This part heats an exchangeable block, 95×76×51 mm, and catches what is spilled round it: 15 ml, none of which may reach the 230 V heater below. Make 3,000 a year.

Datum: block centre, z up from the part's underside; mm.
- Heater 74×48, 100 W, pressed against the underside by M3 screws at (±24, ±13).
- Four spacers, 10 across, carry the part at (±40, ±31), with M4 screws from below.
- Thermal cut-out: flat mounting face beside the chamber at z 10, M3 at (72.5, 0) and (72.5, −24). Earth ring, M4, at (72.5, 22).
- Temperature sensor, 4×30, enters along y 0 from −x, near the heater.
- A silicone seal caps the top rim at z 51, outline 104.9×85.9.
- Shield walls stand at y ±50.5, with 5 mm of insulation inside them.

It runs at 105 °C, 120 in a fault, and meets water and ethanol.

A spill must find no seam, so floor, walls and mounting ear are one cup. Cut from bar, over 70% would become chips. At 3,000 a year a gravity die in A356 pays, with the underside, seat, rim and ear milled afterwards.

The bay is 96×77 at the seat and opens by 2° a side over 41 mm. That is draft for the core, a guide for the block, and room for 17 ml round it. The seat stands 1 mm above a gutter, so grit doesn't lift the block.

The floor is 10 thick because heater and spacers screw into it blind: holes 8.3 deep leave 1.7 of metal. The sensor's 4.1 bore fits in the same thickness, 5 above the underside, with an M3 set screw from below.

Walls are 3 at the rim and about 5 at the floor, from the two drafts. The finish is passivation; anodising would insulate the earth ring.

The part in CadQuery (millimetres):

```python
"""Heating plate. No hole reaches into the bay."""

import math
import cadquery as cq

DRAFT, ROOT_R = 1, 0.8
TAP_DRILL = {3: 2.5, 4: 3.3, 5: 4.2}


def tan(degrees):
    return math.tan(math.radians(degrees))


def corners(x, y):
    return [(i * x, j * y) for j in (-1, 1) for i in (-1, 1)]


BLOCK_W = 95
BLOCK_L = 76
BAY_W, BAY_L, BAY_R = BLOCK_W + 1, BLOCK_L + 1, 1  # block bay; its corners pass a square-edged block too
PLATE_T = 10
BAY_H, BAY_WALL, BAY_DRAFT, SEAT_W, SEAT_L, SEAT_R, SEAT_H = 41, 3, 2, 90, 71, 8, 1
FLARE = BAY_H * tan(BAY_DRAFT)
MOUTH_W, MOUTH_L, MOUTH_R = BAY_W + 2 * FLARE, BAY_L + 2 * FLARE, BAY_R + FLARE
EAR_X, EAR_W, EAR_L = 72.5, 25, 64  # the plate's ear carries cut-out and earth
STANDOFFS = corners(40, 31)
CLAMP_SCREWS = corners(24, 13)
CUTOUT_AT = (EAR_X, -12)
CUTOUT_PITCH = 24
PLATE_EARTH = (EAR_X, 22)
CUTOUT_SCREWS = [(CUTOUT_AT[0], CUTOUT_AT[1] + s * CUTOUT_PITCH / 2) for s in (-1, 1)]
SENSOR_L = 30
SENSOR_BORE = 4.1
SENSOR_X = -58
SENSOR_SCREW_X = -46
TAP_L, TAP_DRILL_L = 7.2, 8.3  # blind threads in the plate


def drilled(d, depth):
    """A blind hole along +x from the origin, depth to its shoulder, with a 140 degree point."""
    profile = [(0, 0), (0, d / 2), (depth, d / 2), (depth + d / 2 / tan(70), 0)]
    return cq.Workplane("XZ").polyline(profile).close().revolve(360, (0, 0, 0), (1, 0, 0))


def rounded(w, l, r):
    return cq.Sketch().rect(w, l).vertices().fillet(r)


def round_bay(out):
    """The outline of the bay's mouth, grown by out."""
    return rounded(MOUTH_W + 2 * out, MOUTH_L + 2 * out, MOUTH_R + out)


def plate_casting():
    """Plate and walls of the bay as one tight cup; z = 0 is the finished underside."""
    top, floor = PLATE_T + BAY_H, PLATE_T - SEAT_H
    casting = cq.Workplane("XY").placeSketch(round_bay(BAY_WALL + top * tan(DRAFT))).extrude(top, taper=DRAFT)

    grow = floor * tan(BAY_DRAFT)
    ear = (
        cq.Workplane("XY", origin=(EAR_X + EAR_W / 2 + 1 - EAR_W, 0, 0))
        .placeSketch(rounded(2 * EAR_W + 2 * grow, EAR_L + 2 + 2 * grow, 5 + grow))
        .extrude(floor, taper=BAY_DRAFT)
    )
    # The ear meets the cup's wall along its top and both sides
    wall_x = MOUTH_W / 2 + BAY_WALL + (top - floor) * tan(DRAFT)
    casting = (
        casting.union(ear)
        .edges(cq.selectors.BoxSelector((wall_x - 0.2, -EAR_L / 2 - 2, 1), (wall_x + 0.3, EAR_L / 2 + 2, floor + 1)))
        .fillet(1.5)
    )

    bay = (
        cq.Workplane("XY", origin=(0, 0, floor))
        .placeSketch(round_bay(-(top - floor) * tan(BAY_DRAFT)))
        .extrude(top - floor, taper=-BAY_DRAFT)
    )
    casting = (
        casting.cut(bay)
        .edges(
            cq.selectors.BoxSelector(
                (-BAY_W / 2 - 0.5, -BAY_L / 2 - 0.5, floor - 0.1),
                (BAY_W / 2 + 0.5, BAY_L / 2 + 0.5, floor + 0.1),
                boundingbox=True,
            )
        )
        .fillet(ROOT_R)
    )

    # The block's seat stands above a gutter, which takes grit and drops
    seat = (
        cq.Workplane("XY", origin=(0, 0, floor))
        .placeSketch(rounded(SEAT_W, SEAT_L, SEAT_R))
        .extrude(SEAT_H, taper=30)
    )
    ear_seat = (
        cq.Workplane("XY", origin=(EAR_X, 0, floor))
        .placeSketch(rounded(EAR_W, EAR_L, 4))
        .extrude(SEAT_H, taper=30)
    )
    seat_foot = cq.selectors.BoxSelector(
        (-SEAT_W / 2 - 0.5, -SEAT_L / 2 - 0.5, floor - 0.1),
        (SEAT_W / 2 + 0.5, SEAT_L / 2 + 0.5, floor + 0.1),
        boundingbox=True,
    )
    ear_foot = cq.selectors.BoxSelector(
        (EAR_X - EAR_W / 2 - 0.5, -EAR_L / 2 - 0.5, floor - 0.1),
        (EAR_X + EAR_W / 2 + 0.5, EAR_L / 2 + 0.5, floor + 0.1),
        boundingbox=True,
    )
    return casting.union(seat).union(ear_seat).edges(seat_foot + ear_foot).fillet(1.5)


# points, thread, starting height, direction
threads = [(CLAMP_SCREWS, 3, 0, 1), (STANDOFFS, 4, 0, 1)]
threads += [(CUTOUT_SCREWS, 3, PLATE_T, -1), ([PLATE_EARTH], 4, PLATE_T, -1)]

plate = plate_casting()
for points, d, z, way in threads:
    for diameter, depth in ((d, TAP_L), (TAP_DRILL[d], TAP_DRILL_L)):
        plate = plate.cut(
            cq.Workplane("XY", origin=(0, 0, z)).pushPoints(points).circle(diameter / 2).extrude(way * depth)
        )
plate = plate.cut(drilled(SENSOR_BORE, SENSOR_L + 1).translate((SENSOR_X, 0, PLATE_T / 2)))
plate = plate.cut(cq.Workplane("XY").center(SENSOR_SCREW_X, 0).circle(3 / 2).extrude(PLATE_T / 2))

result = plate
```
